The encoder batteries of a welding robot sit on the back of its connector plate, above the connector box, and need a cover against spatter and knocks. It must come off with a hex key when the cells are changed.

Take the box's flat top as height 0 and the plate's inner face as depth 0.

- Plate: stands behind the batteries, 172 mm wide and 58 mm high, and closes that side.
- Battery pack: 84 mm wide on the centre line, height 11 to 51 mm, 19 mm deep.
- Socket board: 46 to 78 mm to one side, height 10 to 52 mm, with plugs in front.
- Box top: M5 threads at depths of 15 and 45 mm, 98 mm each side of the centre.
- The turret's shelf sweeps over at a height of 62 mm.

It carries no load. Yearly need: 1,500, one per robot.

A cover with no load, at 1,500 a year and without press tools, is a bent sheet: 2 mm mild steel, laser cut, folded, tumbled and painted.

It is a hat section. The inside is 164 mm wide and 56 mm high, which leaves 4 mm beside and above the socket board. The outside height of 58 mm matches the plate and passes 4 mm under the turret's shelf. The walls are 60 mm deep and butt against the plate, so that end stays open.

Two feet reach out to 107 mm from the centre and have 5.5 mm holes for the four M5 screws, where a key reaches from above. One more flap closes the front. It stops 1 mm above the box and leaves small slits at the corners. The corners need no welding; the hood keeps out knocks and most spatter, but not water.

CAD program (build123d, mm):

```python
"""Battery hood.

The underside of its top lies on z = 0, so the box's flat top is at z = -56. The plate's inner face is at x = -30, and depth runs along +x.
"""

import math
from collections import namedtuple
from build123d import *

Skim = namedtuple("Skim", "name side level outline height walled walls_only", defaults=(4, False, False))  # a machined flat
Bore = namedtuple("Bore", "name side level d depth at cored lead fit", defaults=((0, 0), 0, 0, False))
Break = namedtuple("Break", "name side level size", defaults=(0.4,))  # the square edges round the flats on one level are broken; up to 0.4 this is not drawn
Flap = namedtuple("Flap", "heading reach angle outline holes flaps", defaults=((), ()))  # a bent edge of a sheet
Sheet = namedtuple("Sheet", "thickness outline holes flaps", defaults=((), ()))


def grid(us, vs):
    return [(u, v) for u in us for v in vs]


def disc(diameter, at=(0, 0)):
    return [(*at, diameter / 2)]


def corners(*points):
    """The outline of an anticlockwise polygon (u, v, corner radius)."""
    circles = []
    for before, (u, v, r), after in zip(points[-1:] + points[:-1], points, points[1:] + points[:1]):
        a, b = (Vector(p[0] - u, p[1] - v).normalized() for p in (before, after))
        centre = Vector(u, v) + (a + b) * (r / abs(a.cross(b).Z))
        circles.append((centre.X, centre.Y, math.copysign(r, b.cross(a).Z)))
    return circles


def oblong(u0, u1, v0, v1, r):
    return corners((u0, v0, r), (u1, v0, r), (u1, v1, r), (u0, v1, r))


PITCH = {3: 0.5, 4: 0.7, 5: 0.8, 6: 1, 8: 1.25, 10: 1.5, 12: 1.75, 16: 2}
CLEAR = {3: 3.4, 4: 4.5, 5: 5.5, 6: 6.6, 8: 9, 10: 11, 12: 13.5, 16: 18}
BOX_TOP = 165
HOOD_X, HOOD_HALF, HOOD_TOP = (-310, -250), 84, 223
HOOD_SCREWS = grid((-295, -265), (-98, 98))


def point(side, level, u=0, v=0):
    return Vector({"X": (level, u, v), "Y": (u, level, v), "Z": (u, v, level)}[side[-1]])


def outward(side):
    return -1 if side[0] == "-" else 1


def spot(side, level, u=0, v=0):
    """A place on a face, with z out of it and x along u."""
    return Plane(point(side, level, u, v), x_dir=point(side, 0, 1), z_dir=point(side, outward(side))).location


def spots(side, level, points):
    return [spot(side, level, *p) for p in points]


def arcs(outline):
    """Start, middle and end of the arc that each circle gives to an outline."""
    normals = [math.atan2(b[1] - a[1], b[0] - a[0]) - math.acos((a[2] - b[2]) / math.dist(a[:2], b[:2])) for a, b in zip(outline, outline[1:] + outline[:1])]
    out = []
    for (u, v, r), first, last in zip(outline, normals[-1:] + normals[:-1], normals):
        turn = (last - first) % math.tau if r > 0 else -((first - last) % math.tau)
        out.append([(u + r * math.cos(first + f * turn), v + r * math.sin(first + f * turn)) for f in (0, 0.5, 1)])
    return out


def rim(outline, side="Z", level=0):
    if len(outline) == 1:
        return Wire.make_circle(outline[0][2], Plane(spot(side[-1], level, *outline[0][:2])))
    bends = [[point(side, level, *p) for p in arc] for arc in arcs(outline)]
    edges = []
    for bend, following in zip(bends, bends[1:] + bends[:1]):
        if (bend[0] - bend[2]).length > 1e-5:
            edges.append(Edge.make_three_point_arc(*bend))
        edges.append(Edge.make_line(bend[2], following[0]))
    return Wire(edges)


def prism(outline, side, start, end, holes=()):
    return Solid.extrude(Face(rim(outline, side, start), [rim(h, side, start) for h in holes]), point(side, end - start))


def spun(points):
    """A body of revolution about z through (radius, z)."""
    return Solid.revolve(Face(Wire.make_polygon([(r, 0, z) for r, z in points])), 360, Axis.Z)


def drilled_depth(holes):
    return holes.depth + {"clear": 0, "reamed": 1, "tapped": 2 * PITCH.get(holes.d, 0)}[holes.kind]


def cutters(cuts):
    """What the flats, bores and holes of a list take away."""
    solids = []
    for cut in (c for c in cuts if not isinstance(c, Break)):
        if isinstance(cut, Skim):
            solids.append(prism(cut.outline, cut.side, cut.level, cut.level + outward(cut.side) * cut.height))
            continue
        r = cut.d / 2
        if isinstance(cut, Bore):
            mouth = [(r, -cut.lead), (r + cut.lead + 0.2, 0.2)] if cut.lead else [(r, 0.2)]
            solids.append(spot(cut.side, cut.level, *cut.at) * spun([(0, -cut.depth), (r, -cut.depth), *mouth, (0, 0.2)]))
            continue
        core = r - {"clear": 0, "reamed": 0.1, "tapped": PITCH.get(cut.d, 0) / 2}[cut.kind]
        floor = [(0, -drilled_depth(cut) - core * math.tan(math.radians(20))), (core, -drilled_depth(cut))]
        wall = [(core, -cut.depth), (r, -cut.depth)] if core < r else []
        mouth = [(r, 0), (cut.head / 2, 0), (cut.head / 2, cut.sink + 0.2), (0, cut.sink + 0.2)] if cut.head else [(r, 0.2), (0, 0.2)]
        hole = spun(floor + wall + mouth)
        solids += [place * hole for place in spots(cut.side, cut.level, cut.points)]
    return solids


def bend_radius(thickness):
    return thickness * (1 if thickness < 4 else 1.5)


def flap_frame(flap, thickness):
    """Where a flap lies on its parent once bent, and the line that it is bent about."""
    edge = Rot(0, 0, flap.heading) * Pos(flap.reach, 0, 0)
    centre = thickness + bend_radius(thickness) if flap.angle > 0 else -bend_radius(thickness)
    return edge * Pos(0, 0, centre) * Rot(0, -flap.angle, 0) * Pos(0, 0, -centre), edge, centre


def folded(panel, thickness):
    """A sheet on z = 0 with its flaps and the bends between."""
    solids = [prism(panel.outline, "Z", 0, thickness, panel.holes)]
    for flap in panel.flaps:
        frame, edge, centre = flap_frame(flap, thickness)
        v0, v1 = flap.outline[0][1], flap.outline[-1][1]
        root = Face(Wire.make_polygon([(0, v0, 0), (0, v1, 0), (0, v1, thickness), (0, v0, thickness)]))
        solids.append(edge * Solid.revolve(root, abs(flap.angle), Axis((0, 0, centre), (0, -flap.angle, 0))))
        solids += [frame * s for s in folded(flap, thickness)]
    return solids


def hat(thickness, length, half, height, foot, holes, hole, extra=()):
    """A hat-section cover, its top on z = 0: half its inner width, its inner height, how far out its feet end, and holes (along, across) in them."""
    r = bend_radius(thickness)
    strip = lambda reach, corner: corners((0, -length / 2, 0), (reach, -length / 2, corner), (reach, length / 2, corner), (0, length / 2, 0))
    begin = half + thickness + r
    leg = height - 2 * r - thickness
    feet = [Flap(0, leg, 90, strip(foot - begin, 4), [disc(hole, (across - begin, along)) for along, across in holes])]
    return Sheet(thickness, oblong(-length / 2, length / 2, r - half, half - r, 0), [], [*(Flap(heading, half - r, -90, strip(leg, 0), [], feet) for heading in (90, -90)), *extra])


def end_flap(heading, length, half, drop):
    return Flap(heading, length / 2, -90, corners((0, -half, 0), (drop, -half, 2), (drop, half, 2), (0, half, 0)))


HOOD_LENGTH = HOOD_X[1] - HOOD_X[0]
BATTERY_HOOD = hat(2, HOOD_LENGTH, HOOD_HALF - 2, HOOD_TOP - BOX_TOP - 2, 107, [(x - sum(HOOD_X) / 2, y) for x, y in HOOD_SCREWS if y > 0], CLEAR[5], [end_flap(0, HOOD_LENGTH, HOOD_HALF - 5, HOOD_TOP - BOX_TOP - 5)])
sheet = BATTERY_HOOD
cuts = ()

with BuildPart() as part:
    add(folded(sheet, sheet.thickness))
    if cuts:
        add(cutters(cuts), mode=Mode.SUBTRACT)

result = part.part
```
